- Where it sits: upright on the outer edge of a truck, the plate that carries one end of a two-girder bridge.
- Datum: the bridge's middle, on the truck plate's top. Rear is plus.
- Truck plate: 19 thick, 156 wide between the girders, from -820 to +375. A 35 kg drive stands on it at -600.
- Girders: tubes 160 square at -240 and +240, on 20 mm shoes. They end 8 mm short of this part.
- Travel limit switch: 12 across, upright in the truck plate at -420, 13 mm from this part. It stands 22 above the truck plate, and its cable leaves upward.
- It must stiffen the truck lengthwise and close the girders' ends.
- On the left truck, eight cables in a bundle 48 across enter the rear girder along its middle, and two more enter the front one. They need a soft edge. On the right truck none enter.
- For transport, the truck is strapped down by hooks up to 40 wide.
- 40 a year, indoors.

A flat truck plate bends easily between its girders and out to the drive. An upright plate along its edge cures that and covers the tubes as well. It is laser-cut from 12 mm S235 and welded on.

- In front it stands 110 high. With the truck plate's 156 × 19 it makes an angle section about 58 times as stiff as the flat plate (5.2 against 0.09 million mm⁴).
- Between -320 and +320 it rises to 180, level with the girders' tops (20 + 160), and covers both tubes.
- A 60 hole sits on each tube's axis, 100 up. A grommet with 5 mm walls leaves 50 for the bundle of 48. On the right truck, where no cables enter, both holes stand open as drawn, so the girders' ends are not closed there. Each of these two must get a blanking plug for a 60 hole.
- Two 45 holes, 35 above the truck plate at -470 and +100, take the strap hooks. The limit switch sets the place of the front one: at -400, a hook 40 wide would reach to -420, and strike the switch or its cable behind the plate. At -470 the hook ends at -450, which leaves 24 between hook and switch.
- The front upper corner is cut off by 30.

The part in CadQuery (millimetres):

```python
"""Truck end plate. Closes the girders' ends and stiffens the truck; the cables enter by its two upper holes.

Drawn lying flat, from the brief's datum: X points to the rear, Y up, and Z through the thickness.
"""

import cadquery as cq

GIRDER_TUBE = 160
GIRDER_Y = 240
TRUCK_FRONT = -820
END_T, END_LOW, END_HOLE, LASHING_HOLE, LASHING_AT = 12, 110, 60, 45, ((-470, 35), (100, 35))  # the front hook clears the limit switch at -420
SHOE_T = 20

high, end = SHOE_T + GIRDER_TUBE, GIRDER_Y + GIRDER_TUBE / 2
plate = (
    cq.Workplane("XY")
    .polyline([(TRUCK_FRONT, 0), (end, 0), (end, high), (-end, high), (-end, END_LOW), (TRUCK_FRONT + 30, END_LOW), (TRUCK_FRONT, END_LOW - 30)])
    .close()
    .pushPoints([(x, SHOE_T + GIRDER_TUBE / 2) for x in (-GIRDER_Y, GIRDER_Y)])
    .circle(END_HOLE / 2)
    .pushPoints(LASHING_AT)
    .circle(LASHING_HOLE / 2)
    .extrude(END_T)
)

result = plate
```
